- Upper half of the case for a touch display on a robot's push handle.
- Datum: the joint with the lower half, z up toward the user, origin at the middle.
- The lower half is 92 × 136 mm with 26 mm corners. It has 3.2 mm holes at x ±30, y ±55; the screws are tapping screws, 2.9 mm thick and 13 mm long, and their heads seat 7 mm below the joint.
- Display: 58 × 96 × 6 mm, centred. Its outer 4 mm is a border that shows no image. It goes in from below.
- No screw may show on top.
- Load: a finger's press, and hands that brush against the edges.
- Indoors, wiped clean. 200 a year.

People touch this piece, so the outside should be soft to the hand and free of screws. I print it in white PA12.

It follows the lower half's outline and rises 12 mm, with an 11 mm radius round the top edge. Walls and top are 2 mm thick.

The window is 50 × 88 mm. It hides the display's border, and the 4 mm ledge behind it is where the display is glued. A finger's press pushes the display away from the ledge, so the glue alone holds it. A hard press of 50 N on the ledge's 1170 mm² is 0.04 N/mm²; if only 30 mm of one side took it, 0.4 N/mm². An elastic glue that holds 1 N/mm² on roughened PA12 bears both.

Four bosses of 7 mm stand at the screw places, clear of the display's corners. Their 2.3 mm holes are 8 mm deep. The screws reach 6 mm above the joint and cut their own thread, and nearly 4 mm of plastic stays closed above each hole.

The model, in OpenSCAD:

```openscad
// Panel cover.

$fn = 144;
eps = 0.01;

PANEL_SIZE = [92, 136, 26];
SIDES = [-1, 1];                    // right, left

// Each x, y on the right side, then each on the left.
function pairs(points) = [for (s = SIDES, p = points) [p[0], s * p[1]]];

PANEL_SCREWS = pairs([[-30, 55], [30, 55]]);
DISPLAY = [58, 96, 6];

module oblong(length, width, radius) {
    offset(r = radius)
        square([length - 2 * radius, width - 2 * radius], center = true);
}

module drilled(d, points, z0, z1) {
    for (p = points)
        translate([p[0], p[1], z0])
            cylinder(d = d, h = z1 - z0);
}

// Half of the panel's case, from its parting to z = depth.
// It can start lower, at z = start, to cut through the parting.
module pillow(inset, depth, edge, start = 0) {
    radius = PANEL_SIZE[2] - inset;
    top = depth - inset;
    fillet = edge - inset;
    steps = 32;

    hull()
        for (x = [-1, 1], y = [-1, 1])
            translate([x * (PANEL_SIZE[0] / 2 - PANEL_SIZE[2]),
                       y * (PANEL_SIZE[1] / 2 - PANEL_SIZE[2]), 0])
                rotate_extrude()
                    polygon(concat(
                        [[0, start], [radius, start]],
                        [for (i = [0 : steps])
                            let (a = 90 * i / steps)
                            [radius - fillet + fillet * cos(a),
                             top - fillet + fillet * sin(a)]],
                        [[0, top]]
                    ));
}

module panel_cover() {
    difference() {
        union() {
            difference() {
                pillow(0, 12, 11);
                pillow(2, 12, 11, start = -eps);
            }
            drilled(7, PANEL_SCREWS, 0, 10.2);
        }
        drilled(2.3, PANEL_SCREWS, -eps, 8);
        // the screen's window
        translate([0, 0, 9])
            linear_extrude(height = 4)
                oblong(DISPLAY[0] - 8, DISPLAY[1] - 8, 3);
    }
}

panel_cover();
```
